- Carries a 6.5 kg controller case and fixes it to pads in a tool; 500 a year.
- Datum: x from the centre line, y from the case's front, heights from this part's underside, which rests on the pads.
- Rear pins: 8 diameter, at x = ±48.5, y = 373, with 3 under their heads. The unit is set down 20 forward and pushed back.
- Two screw ferrules at x = ±53.5, y = -17: shank 10.7, flared below to 12.7 at 90°. Nothing may stand below the underside.
- Case fixings at x = ±38, y = 45, 177 and 309, through pressed-in spacers that need 5.4 holes.
- A bonding strap's M4 nut (5.4 hole) faces forward at x = -46.5, height 11, y = -31.
- Load when the tool is moved: up to 85 N upwards at a front screw, or 94 N at a rear pin.
- Bay: 150 wide, 460 deep.

The pin heads leave 3 mm, so I take 2.5 mm sheet, 5052-H32, laser cut and anodised. The upward load bends it most between the rear pin and the last case fixing, 64 mm apart. Over half the width less the hole that is 94 × 64 / (60.6 × 2.5² / 6) = 95 MPa, well under the alloy's yield of about 160 MPa.

The sheet is 132 mm wide and 415 mm long. Its front edge turns up into a 19 mm lip, which gives the strap's nut a face to the front and stiffens that edge. The bend's inner radius is one thickness, and the lip's top corners are cut off at 11 mm.

The rear slots are 9 mm wide and 17 mm deep. The pins stop 2 mm short of the ends, so the front screws set how far back the unit sits. The mouths flare to 22 mm, because the fitter pushes the unit back without seeing the pins. The ferrule holes are countersunk from below, so the flared rims lie flush.

The model, in build123d:

```python
"""Tray."""

from build123d import *

CLINCH_HOLE = {3: 4.2, 4: 5.4}
TRAY_W, TRAY_T, TRAY_FRONT, TRAY_REAR = 132, 2.5, -31, 384
LIP_H, LIP_CHAMFER, LIP_NUT_X, LIP_NUT_H = 19, 11, -46.5, 11
FORK_X, FORK_W, FORK_DEPTH, FORK_FLARE, TRAY_CHAMFER = 48.5, 9, 17, 6.5, 2
FEET = [(x, 177 + 132 * k) for k in (-1, 0, 1) for x in (-38, 38)]
THUMBS = [(x, -17) for x in (-53.5, 53.5)]
SEAT_D = 10.7
FLARE_D = 12.7


def bent_section(a, b, t):
    """Sheet bent square at a radius of one thickness, with outside legs a and b."""
    with BuildSketch() as section:
        Polygon((0, 0), (a, 0), (a, t), (t, t), (t, b), (0, b), align=None)
        fillet(section.vertices().sort_by_distance((t, t))[0], t)
        fillet(section.vertices().sort_by_distance((0, 0))[0], 2 * t)
    return section.sketch


section = bent_section(TRAY_REAR - TRAY_FRONT, LIP_H, TRAY_T)
with BuildPart() as tray:
    with BuildSketch(Plane.YZ), Locations((TRAY_FRONT, 0)):
        add(section)
    extrude(amount=TRAY_W / 2, both=True)
    chamfer(tray.edges().filter_by(Axis.Y).group_by(Axis.Z)[-1], LIP_CHAMFER)
    with BuildSketch(), Locations((-FORK_X, TRAY_REAR), (FORK_X, TRAY_REAR)):
        SlotOverall(2 * FORK_DEPTH, FORK_W, rotation=90)
    extrude(amount=TRAY_T, mode=Mode.SUBTRACT)
    corners = tray.edges().filter_by(Axis.Z).group_by(Axis.Y)[-1].sort_by(Axis.X)
    chamfer(corners[1:-1], FORK_FLARE)
    corners = tray.edges().filter_by(Axis.Z).group_by(Axis.Y)[-1].sort_by(Axis.X)
    chamfer([corners[0], corners[-1]], TRAY_CHAMFER)
    with Locations(FEET):
        Hole(CLINCH_HOLE[4] / 2)
    with Locations(THUMBS), Locations(Rot(180, 0, 0)):
        CounterSinkHole(SEAT_D / 2, FLARE_D / 2, counter_sink_angle=90)
    with Locations(Plane.XZ * Pos(LIP_NUT_X, LIP_NUT_H)):
        Hole(CLINCH_HOLE[4] / 2)

result = tray.part
```
